Keep a ball bearing in its pocket, please. It is a sealed 6209 (45 x 85 x 19) that carries an upright bevel pinion shaft in a cast iron gearbox. Its outer ring drops into a pocket from above and ends flush with the floor round it.

That floor is flat and free out to Ø160. The shaft's collar, Ø54, turns in the middle. Only the outer ring may be touched. The gear mesh pushes the shaft upward with about 0.35 kN when the motor gives its peak torque. The bearing must come out again for setting the gears. One per gearbox, 300 a year.

The bearing ends flush with the floor, so a flat ring can cover the joint and needs no step. That makes it a laser-cut part in 4.76 mm S235, tumbled and zinc plated.

Its bore is 77 mm, so it laps the Ø85 outer ring by 4 mm all round and leaves 11.5 mm round the turning collar.

Four M6 screws on Ø104 hold it down. Each carries less than 0.1 kN of the thrust, and four are enough to keep the ring flat. The circle puts the threads well outside the bearing's pocket. With an outside diameter of 122 mm there is nearly 6 mm of metal beyond each 6.6 mm hole, and the ring stays within the free floor.

Once the motor is off, a fitter takes out the four screws and lifts the ring off.

The model, in FreeCAD:

```python
"""Bearing retainer."""

import math
import FreeCAD as App
import Part
from FreeCAD import Vector


def polar(r, angle):
    return r * math.cos(math.radians(angle)), r * math.sin(math.radians(angle))


def bolt_circle(d, count, start=0):
    return [polar(d / 2, start + 360 * k / count) for k in range(count)]


CLEARANCE = {3: 3.4, 4: 4.5, 5: 5.5, 6: 6.6, 8: 9, 10: 11, 12: 13.5, 16: 17.5}
STRIP = 4.76
RETAINER_SCREWS = bolt_circle(104, 4)


def make_bearing_retainer():
    ring = Part.makeCylinder(122 / 2, STRIP)
    bore = Part.makeCylinder(77 / 2, STRIP)
    holes = [Part.makeCylinder(CLEARANCE[6] / 2, STRIP, Vector(x, y, 0)) for x, y in RETAINER_SCREWS]
    return ring.cut([bore] + holes)


result = make_bearing_retainer()
Part.show(result)
```
